- Needed: 1,600 a year, two per robot.
- The part turns a lift's cross shaft. A ball screw's nut pulls at its far end, and it swings 30° either side of square to the pull.
- Datum: the shaft's axis.
- Shaft: 30 mm, with two opposite keys 8 × 7 × 20 that stand 3 mm out of it. Along the shaft there is 20 mm between a collar and a sleeve.
- Nut: a 12 mm pin, 80 mm from the shaft, in a flanged composite bush of 14 mm outside diameter and 17 mm length.
- Pull: up to 2.9 kN on one lever when the payload lies to one side.
- Above the shaft's axis, 34 mm is free.

At 80 mm, 2.9 kN makes about 230 N m, and the keys decide the material. Each key passes 7.7 kN over 20 × 3 mm, which is 129 MPa on the keyway's side. I use quenched and tempered 42CrMo4, the full 20 mm thick.

The outline is flat, so it is laser-cut from ground plate. Both holes are then finished in one set-up to hold the 80 mm. The two keyways are broached in one stroke, so they share the load, and lie in line with the arm.

The hub is 50 mm across, which leaves 6.7 mm behind the far keyway and stays inside the 34 mm above the axis. The arm tapers to a 32 mm eye with 9 mm of steel round the bush. Beside the hub, where the arm is 44 mm deep, it bends with only 25 MPa.

The part in build123d (millimetres):

```python
"""Lever."""

import math
from build123d import *

SHAFT_D = 30
LEVER_R = 80
LINK_T = 20
LINK_HUB = 50
KEY_W = 8
KEY_H = 7
KEY_DEEP = 4
LINK_BORE = SHAFT_D + 0.03
KEYWAY_DEEP = KEY_H - KEY_DEEP + 0.3
PIN_D = 12
UP = (Align.CENTER, Align.CENTER, Align.MIN)
CUT = Mode.SUBTRACT


def disc(d, z0, z1, mode=Mode.ADD):
    with Locations((0, 0, min(z0, z1))):
        Cylinder(d / 2, abs(z1 - z0), align=UP, mode=mode)


def slab(x0, x1, y0, y1, z0, z1, mode=Mode.ADD):
    with Locations(((x0 + x1) / 2, (y0 + y1) / 2, (z0 + z1) / 2)):
        Box(abs(x1 - x0), abs(y1 - y0), abs(z1 - z0), mode=mode)


def taper(d0, d1, z0, z1, mode=Mode.ADD):
    with Locations((0, 0, z0)):
        Cone(d0 / 2, d1 / 2, z1 - z0, align=UP, mode=mode)


def holes(places, d, z0, z1):
    with Locations(*places):
        disc(d, z0, z1, CUT)


def outline(points, radii=0):
    """A sketch through corners, rounded all alike or each by its own radius."""
    radii = radii if isinstance(radii, list) else [radii] * len(points)
    area = sum(a[0] * b[1] - b[0] * a[1] for a, b in zip(points, points[1:] + points[:1]))
    with BuildSketch() as sketch:
        Polygon(*(points if area > 0 else points[::-1]), align=None)
        for point, r in zip(points, radii):
            if r:
                fillet(sketch.vertices().sort_by_distance((*point, 0))[0], r)
    return sketch.sketch


def link_arm(length, end):
    """An arm from a hub at the origin along +x, to a round end of that diameter."""
    slant = (LINK_HUB - end) / 2 / length
    with BuildSketch() as arm:
        Circle(LINK_HUB / 2)
        with Locations((length, 0)):
            Circle(end / 2)
        edge = [(x + d / 2 * slant, d / 2 * math.sqrt(1 - slant**2)) for x, d in ((0, LINK_HUB), (length, end))]
        add(outline([*edge, *((x, -y) for x, y in reversed(edge))]))
    return arm.sketch


def link_bore():
    disc(LINK_BORE, 0, LINK_T, CUT)
    taper(LINK_BORE, LINK_BORE + 1, LINK_T - 0.5, LINK_T, CUT)
    slab(-LINK_BORE / 2 - KEYWAY_DEEP, LINK_BORE / 2 + KEYWAY_DEEP, -KEY_W / 2, KEY_W / 2, 0, LINK_T, CUT)


with BuildPart() as lever:
    with BuildSketch():
        add(link_arm(LEVER_R, 32))
    extrude(amount=LINK_T)
    link_bore()
    holes([(LEVER_R, 0)], PIN_D + 2, 0, LINK_T)

result = lever.part
```
